- Hangs a drone's camera mount from four rubber dampers. Datum: the top face of the mount's upright spindle, z = 0.
- The spindle has a 25 mm face, a centre spigot 12 mm across and 1.5 mm high, and four M3 screw places on a 19 mm circle.
- Four hexagon posts, 7 mm across flats and tapped M4, end at z = 3. They stand 88 mm from the centre, in line with the four screws. They turn freely in the rubber, so they must be held while screws are driven from below.
- The hub's underside is at z = 7.5. Bolt heads, 5.5 mm across, hang from it to z = 4.5. The nearest lie 71 mm out along each post's line and 11 mm to either side.
- Each post takes 19 N in a 2 g pull-up.
- 30 a year.

Four posts round one spindle call for a cross. I mill it from 4 mm aluminium sheet and anodise it.

The arms are 14 mm wide, which leaves about 1.3 mm to the bolt heads on either side. That matters because the plate's top is only 0.5 mm below the heads and moves on its rubber. Where an arm leaves the 36 mm boss, bending is 19 N x 70 mm over 37 mm³, or 36 MPa, far below yield. Fillets of 6 mm ease the corners.

A 12.1 mm hole centres the plate on the spigot. Each 20 mm end pad has a 4.3 mm hole and, on top, a slot 7.1 mm wide and 1 mm deep. The slot holds the post's flats, so one tool from below is enough.

The model, in CadQuery:

```python
"""Mount plate. A cross from the pan spindle to the four dampers."""

import math
import cadquery as cq

M3_CLEAR = 3.2
M4_CLEAR = 4.3
GM_BELL_PCD = 19
GM_PILOT_HOLE = 12.1
DAMPERS = 4
DAMPER_R = 88
DAMPER_POST_SEAT = 1
DAMPER_SLOT_L = 12
DAMPER_SLOT_W = 7.1
MOUNT_T, MOUNT_ARM_W, MOUNT_BOSS_D, MOUNT_PAD_D, MOUNT_FILLET = 4, 14, 36, 20, 6


def polar(radius, angle):
    return radius * math.cos(math.radians(angle)), radius * math.sin(math.radians(angle))


def ring_of(diameter, count=4, start=45):
    """Places on a bolt circle."""
    return [polar(diameter / 2, start + k * 360 / count) for k in range(count)]


BELL_SCREWS = ring_of(GM_BELL_PCD)
MOUNT_ENDS = ring_of(2 * DAMPER_R, DAMPERS)


def post_slots():
    """They keep the damper posts from turning while the gimbal is screwed on."""
    return (
        cq.Workplane("XY", origin=(0, 0, MOUNT_T))
        .polarArray(DAMPER_R, 45, 360, DAMPERS)
        .slot2D(DAMPER_SLOT_L, DAMPER_SLOT_W)
        .extrude(-DAMPER_POST_SEAT)
    )


plate = (
    cq.Workplane("XY")
    .circle(MOUNT_BOSS_D / 2)
    .extrude(MOUNT_T)
    .union(cq.Workplane("XY").rect(2 * DAMPER_R, MOUNT_ARM_W).extrude(MOUNT_T))
    .union(cq.Workplane("XY").rect(MOUNT_ARM_W, 2 * DAMPER_R).extrude(MOUNT_T))
    .union(
        cq.Workplane("XY")
        .polarArray(DAMPER_R, 0, 360, DAMPERS)
        .circle(MOUNT_PAD_D / 2)
        .extrude(MOUNT_T)
    )
    .edges("|Z")
    .filter(lambda e: math.hypot(e.Center().x, e.Center().y) < DAMPER_R)
    .fillet(MOUNT_FILLET)
    .rotate((0, 0, 0), (0, 0, 1), 45)
)

plate = (
    plate.faces(">Z")
    .workplane(origin=(0, 0, MOUNT_T))
    .hole(GM_PILOT_HOLE)
    .pushPoints(BELL_SCREWS)
    .hole(M3_CLEAR)
    .pushPoints(MOUNT_ENDS)
    .hole(M4_CLEAR)
    .cut(post_slots())
)

result = plate
```
